A cleaning robot needs a tank for 16 litres of clean water with detergent, 3,000 a year, in a bay 311 mm long, 424 wide and 187 high, whose rear corners are rounded to about 55 mm. From the bay's front wall, centre line and floor, 40 mm pipes stand upright in the bay at 84 right and 0, both 131 back, and at 0 and 70 left, both 219 back, in collars 45 mm across; the first ends in an elbow 46 mm across, which is lowered in after the tank and reaches 26 mm behind the pipe's centre, and from it a moving 32 mm hose arches to the rear and needs a way 40 mm wide and 143 high. A 50 mm filler pipe enters from above at 158 right, 265 back, a valve stem from below at 97 right, 79 back, and a drain cock from the rear at 20 left, 23 up, the first in a 56 mm grommet and the last two each in an 18 mm one; the tank stands on 6 mm pads.

Pipes and hose cross the bay, so the tank must be built round them and still hold 16 litres. Rotation moulding in polyethylene makes such a hollow body in one piece. Two injection-moulded halves would need a watertight weld round the rim and round every opening.

Two upright wells, at least 52 mm wide, each pass a pair of pipes. A tunnel, 41 mm wide with a rounded roof, runs from the first well to the rear for the hose. Its roof is 145 mm above the bay's floor, which leaves 28 mm of water depth over it inside.

The wall is 4 mm. All sides lean by 1 degree away from the parting at mid height. The well over the tunnel has its neck higher up, so that tunnel and well both release downward. The tunnel's own edges, at the floor, the well and the rear, are rounded to 5 mm outside and 1 mm inside. Powder fills sharp edges badly and cracks start there.

The ports are drilled: 56 mm for the filler's grommet and 18 for the other two. The valve's port lies in the floor, so the tank runs nearly empty.

The model, in CadQuery:

```python
"""Clean tank, in the robot's coordinates: x to the left, y to the rear, z up. The bay's front wall lies at y = -49, its floor at z = 201."""

import math
import cadquery as cq

DRAFT = 1
DRAIN_AT = (20, 224)
NOZZLE_X = -84
PIPE_D = 40
PIPES = {"wet in": (NOZZLE_X, 82), "wet out": (0, 82), "dry out": (0, 170), "dry in": (70, 170)}
HOSE_TUNNEL = (41, 346)
HUNG = {  # units under the bay's floor: place (x, y), width, length, height; only the valve's place counts here
    "pump": ((-97, 102), 36, 62, 58), "valve": ((-97, 30), 36, 30, 55), "wheel driver": ((100, 70), 30, 106, 70)}
TANK, TANK_WALL = (207, -46, 259, 207, 382), 4  # half width, y, y, z, z
WELL_NECK_Z = HOSE_TUNNEL[1] + 6  # the wet pipes' well is narrowest over the tunnel, so that both draw downward
FILL_AT = (-158, 216)
FILL_D = 50


def prism(x0, x1, y0, y1, front_r, rear_r, start, end, draft):
    """An upright block with rounded corners. The outline lies at start; with draft it narrows toward end."""
    def section(inset):
        return (
            cq.Sketch()
            .rect(x1 - x0 - 2 * inset, y1 - y0 - 2 * inset)
            .vertices("<Y").fillet(front_r - inset)
            .reset()
            .vertices(">Y").fillet(rear_r - inset)
        )

    narrowing = abs(end - start) * math.tan(math.radians(draft))
    return (
        cq.Workplane("XY", origin=((x0 + x1) / 2, (y0 + y1) / 2, start))
        .placeSketch(section(0), section(narrowing).moved(cq.Location(cq.Vector(0, 0, end - start))))
        .loft()
    )


def hose_tunnel(inset=0):
    """The room under the clean tank in which the suction hose arches, from the waste pipe to the rear."""
    half, low, roof = HOSE_TUNNEL[0] / 2 + inset, TANK[3] - 1, HOSE_TUNNEL[1] + inset
    foot = half + (roof - low) * math.tan(math.radians(DRAFT))
    start, end = PIPES["wet in"][1], TANK[2] + 1
    return (
        cq.Workplane("XZ", origin=(0, start, 0))
        .polyline([(NOZZLE_X - foot, low), (NOZZLE_X + foot, low), (NOZZLE_X + half, roof), (NOZZLE_X - half, roof)])
        .close()
        .extrude(start - end)
        .edges("|Y and >Z")
        .fillet(20 + inset)
    )


def tunnel_edges(body, inset):
    """Those where the tunnel breaks through floor, well and rear, without the seams along its roof."""
    near, floor = hose_tunnel(inset + 0.1).val(), TANK[3] + inset + 1
    return body.edges().filter(
        lambda edge: near.isInside(edge.positionAt(0.5))
        and (abs(edge.tangentAt(0.5).y) < 0.99 or edge.positionAt(0.5).z < floor)
    )


def tank_body(inset=0):
    """Two wells pass the pipes, and a tunnel in its floor the suction hose."""
    half, front, rear, low, top = TANK
    room, middle = PIPE_D / 2 + 6 + inset, (low + top) / 2
    waist = (inset - half, half - inset, front + inset, rear - inset, 14 - inset, 48 - inset)
    body = prism(*waist, middle, top - inset, DRAFT).union(prism(*waist, middle, low + inset, DRAFT))

    for a, b, more, neck in (("wet in", "wet out", 5, WELL_NECK_Z), ("dry out", "dry in", 0, middle)):
        well = (
            PIPES[a][0] - room, PIPES[b][0] + room,
            PIPES[a][1] - room, PIPES[a][1] + room + more,
            20 + inset, 20 + inset,
        )
        for z in (low, top):
            body = body.cut(prism(*well, neck, z, -DRAFT))

    body = body.edges("<Z or >Z").fillet(8 - inset)
    body = body.cut(hose_tunnel(inset))
    return tunnel_edges(body, inset).fillet(5 - inset)  # powder fills sharp edges badly; over the roof this ends just under the well's neck


DRAIN_Y = TANK[2] - ((TANK[3] + TANK[4]) / 2 - DRAIN_AT[1]) * math.tan(math.radians(DRAFT))
TANK_PORTS = (  # plane, centre of the mouth, diameter, way along the plane's normal
    ("XY", (*FILL_AT, TANK[4]), FILL_D + 6, -1),
    ("XY", (*HUNG["valve"][0], TANK[3]), 18, 1),
    ("XZ", (DRAIN_AT[0], DRAIN_Y + 0.5, DRAIN_AT[1]), 18, 1),
)

tank = tank_body().cut(tank_body(TANK_WALL))  # 16 litres
for plane, mouth, d, way in TANK_PORTS:
    tank = tank.cut(cq.Workplane(plane, origin=mouth).circle(d / 2).extrude(way * (TANK_WALL + 1)))

result = tank
```
